Friction ring for the holding brake of a robot motor. One is bonded to each side of a thin steel disc.
- Disc: 59 mm outside, with a spline up to 40.5 mm in diameter.
- Facing plates: flat steel, one with a 47 mm bore, the other recessed inside 41 mm.
- Fixed parts round the disc leave a clear circle of 60.5 mm.
- Clamping force: 290 N. The two rings together must hold 4.5 N m as new.
- Disc and both rings share 5 mm; the disc takes 2.
- Mostly static holding, with some emergency stops; up to 100 °C.
- 2,400 a year.

With the force given, torque depends on friction and radius, so the ring belongs as far out as it will go. It runs from 49 mm to the disc's full 59 mm, a mean radius of 27 mm. At a friction of 0.35, two faces hold 290 × 0.35 × 2 × 0.027 = 5.5 N m.

The 49 mm bore keeps the whole face on the plate with the 47 mm bore, so no inner lip is left standing as the ring wears. The area is 848 mm² and the pressure 0.34 N/mm², which is gentle on a lining.

Thickness is half of what the disc leaves, 1.5 mm. The material is a phenolic friction compound, which does not soften at 100 °C. A plain ring moulds in one piece, and after bonding the lined disc is ground parallel. The 1.5 mm drawn is the ground size: the ring is moulded 1.7 mm thick, and grinding brings disc and rings to 5 mm over all.

CAD program (CadQuery, mm):

```python
"""Brake lining."""

import cadquery as cq

DISC_D = 59
LINING_BORE = 49
LINING_T = 1.5


result = (
    cq.Workplane("XY")
    .circle(DISC_D / 2)
    .circle(LINING_BORE / 2)
    .extrude(LINING_T)
)
```
